Each propeller of a small boat is driven through a greased tube by a shaft that sits partly in open water. Positions run forward from the front face of the propeller's hub.

- The hub has a blind M4 thread, 14 mm deep, and is locked by a 3.2 mm high nut on its front face.
- Two plain bushes carry the shaft, 4.12 mm in bore: from 3.5 to 15.5 mm and from 86 to 98 mm.
- A lip seal for a 4 mm shaft sits from 98 to 101 mm.
- The coupling's 4 mm bore starts at 105 mm and is 9 mm deep, with one M3 set screw at 109 mm.
- 3,200 rpm in both directions, torque up to 0.07 N m, thrust up to 15 N.
- The shaft must come out aft, through the tube.
- Fresh or brackish water; 10 needed a year.

To leave aft through bushes and seal, the shaft can have no shoulder anywhere. It is therefore plain 4 mm bright bar in 316 stainless, which suits brackish water and gives the seal a smooth surface without grinding.

The length is 127 mm: 13 mm in the propeller, 1 mm short of the bottom of its thread, and 114 mm forward to the end of the coupling's bore. Both ends have 0.5 mm chamfers, which start the thread and protect the seal's lip when the shaft is pushed in.

The coupling's set screw bears on a flat 0.5 mm deep and 5 mm long, centred 5 mm from the forward end, with smoothed edges. On the round bar the screw would raise a burr, which would have only 0.06 mm a side to pass the bushes on its way out, and could cut the seal's lip. The flat is 2.6 mm wide, so the screw's 2 mm point sits wholly on it and the burr stays below the round.

The aft end is threaded M4 for hub and lock nut. The 18 mm of thread end 1.5 mm inside the aft bush, which still leaves 10.5 mm of plain bearing.

Torque is no problem. At the thread's root, about 3.1 mm, 0.07 N m gives 16 x 70 / (π x 3.1³) = 12 MPa in shear.

CAD program (FreeCAD, mm):

```python
"""Propeller shaft. z runs forward from its aft end, whose M4 thread isn't drawn; the hub's front face lies at z = 13."""

import FreeCAD as App
import Part
from FreeCAD import Vector

LEAD_IN = 0.5
PROP_SHAFT_D = 4
PROP_SHAFT_X = (71, 198)
FLAT_DEPTH, FLAT_LENGTH, FLAT_MIDDLE = 0.5, 5, 5  # under the coupling's set screw; its middle is measured from the forward end

d, length = PROP_SHAFT_D, PROP_SHAFT_X[1] - PROP_SHAFT_X[0]

shaft = Part.makeCylinder(d / 2, length)
shaft = shaft.makeChamfer(LEAD_IN, [e for e in shaft.Edges if isinstance(e.Curve, Part.Circle)])

# the flat faces +x; its edges are smoothed by hand
flat = Part.makeBox(d, d, FLAT_LENGTH, Vector(d / 2 - FLAT_DEPTH, -d / 2, length - FLAT_MIDDLE - FLAT_LENGTH / 2))
shaft = shaft.cut(flat)

result = shaft
Part.show(result)
```
